- Outer cheek of a small gearbox in a robot's tub. It slides along the right wall to tension a chain.
- Datum: the arm shaft's axis; y forward, z up.
- Carries two 608 ball bearings (8 × 22 × 7) at y 51.9 and y 81.4, z 0, open to the inside. Loads reach 0.4 and 0.5 kN.
- Clamped to the wall by four M4 screws from outside, at y 67 and 100, z ±13.
- A motor bracket stands on its inner face: 4 mm dowels at y 31.5 and 113.4, z 0; M4 screws at (31.5, −8), (113.4, −8) and (113.4, 8), put in from the wall's side.
- The gear wheel, 24.2 mm in radius about y 81.4, turns 8.9 mm from the wall.
- The lid is 27.2 mm above the axis and can be pushed in; the floor is 26.5 below. A bearing block ends at y 19.
- 100 a year.

Gear mesh depends on the 29.5 mm between the two bearings, so both seats and both dowel holes are machined in one set-up. The outline needs no such accuracy and is laser cut from 7.94 mm 6061-T6.

That thickness takes the 7 mm bearing and keeps a lip of 0.94 mm round an 18 mm relief, and it leaves 1 mm to the gear wheel. Between the two seats stands a web of 7.5 mm.

The plate runs from y 24 to 119.4, so it stays off the bearing block. Its top edge is 26 mm above the axis, higher than the gear wheel's teeth, so a lid pushed in by a stone meets the plate first.

Wall screws thread straight into the plate. The bracket's screws are countersunk on the wall side, because that face has to slide. Dowel holes are 3.97 mm and hold their pins by a press fit.

CAD program (CadQuery, mm):

```python
"""Drive plate. Carries the gear stage and its motor, and slides with them in slots of the right wall to tension the chain.

Drawn lying on its inner face, z = 0, with the origin on the arm shaft's axis: x is forward (the brief's y), y is up (the brief's z), z points to the wall."""

from math import pi, sqrt
import cadquery as cq

CHAMFER = 0.5
M4_CLEAR = 4.5
M4_SINK = 9.1
MODULE = 1
PINION_TEETH = 12
GEAR_TEETH = 47
CHAIN_PITCH = 6.35
JACK_TEETH = 10
ARM_TEETH = 22
CHAIN_LINKS = 42
CHAIN_EASE = 0.2
BEARING = (8, 22, 7)
SEAT_RELIEF_D = 18
PLATE_T = 7.94
FRAME_H = 40
FRAME_R = 4
GUARD_Z = 26
FOOT_W = 12
FOOT_GAP = 26
FOOT_SCREW_Z = 8
POST_Y = 31.5
DOWEL_PRESS = 3.97
PLATE_START = 24
PLATE_SCREW_YS = (67, 100)
PLATE_SCREW_Z = 13


def chain_centres(links):
    """Centre distance of the two sprockets on a chain of so many links, eased so that it closes with a little slack."""
    free = links - (ARM_TEETH + JACK_TEETH) / 2
    return round(CHAIN_PITCH / 4 * (free + sqrt(free**2 - 2 * ((ARM_TEETH - JACK_TEETH) / pi) ** 2)) - CHAIN_EASE, 1)


JACK_Y = chain_centres(CHAIN_LINKS)
MOTOR_Y = JACK_Y - MODULE * (PINION_TEETH + GEAR_TEETH) / 2  # the pinion's shaft passes between the chain's runs
FOOT_Y = JACK_Y + FOOT_GAP + FOOT_W / 2
BRACKET_END = FOOT_Y + FOOT_W / 2
BRACKET_SCREWS = [(POST_Y, -FOOT_SCREW_Z), (FOOT_Y, -FOOT_SCREW_Z), (FOOT_Y, FOOT_SCREW_Z)]
SIDES = (-1, 1)
PLATE_HOLES = [(y, s * PLATE_SCREW_Z) for y in PLATE_SCREW_YS for s in SIDES]

plate = (
    cq.Workplane("XY", origin=(PLATE_START, -FRAME_H / 2, 0))
    .box(BRACKET_END - PLATE_START, FRAME_H / 2 + GUARD_Z, PLATE_T, centered=False)
    .edges("|Z")
    .fillet(FRAME_R)
)
plate = (
    plate.faces("<Z")
    .workplane(origin=(0, 0, 0))
    .pushPoints([(MOTOR_Y, 0), (JACK_Y, 0)])
    .cskHole(BEARING[1], BEARING[1] + 2 * CHAMFER, 90, depth=BEARING[2])
    .pushPoints([(MOTOR_Y, 0), (JACK_Y, 0)])
    .hole(SEAT_RELIEF_D)
    .pushPoints([(POST_Y, 0), (FOOT_Y, 0)])
    .cskHole(DOWEL_PRESS, DOWEL_PRESS + 2 * CHAMFER, 90)
)
plate = (
    plate.faces(">Z")
    .workplane(origin=(0, 0, 0))
    .pushPoints(PLATE_HOLES)  # M4
    .hole(4)
    .pushPoints(BRACKET_SCREWS)
    .cskHole(M4_CLEAR, M4_SINK, 90)
)

result = plate
```
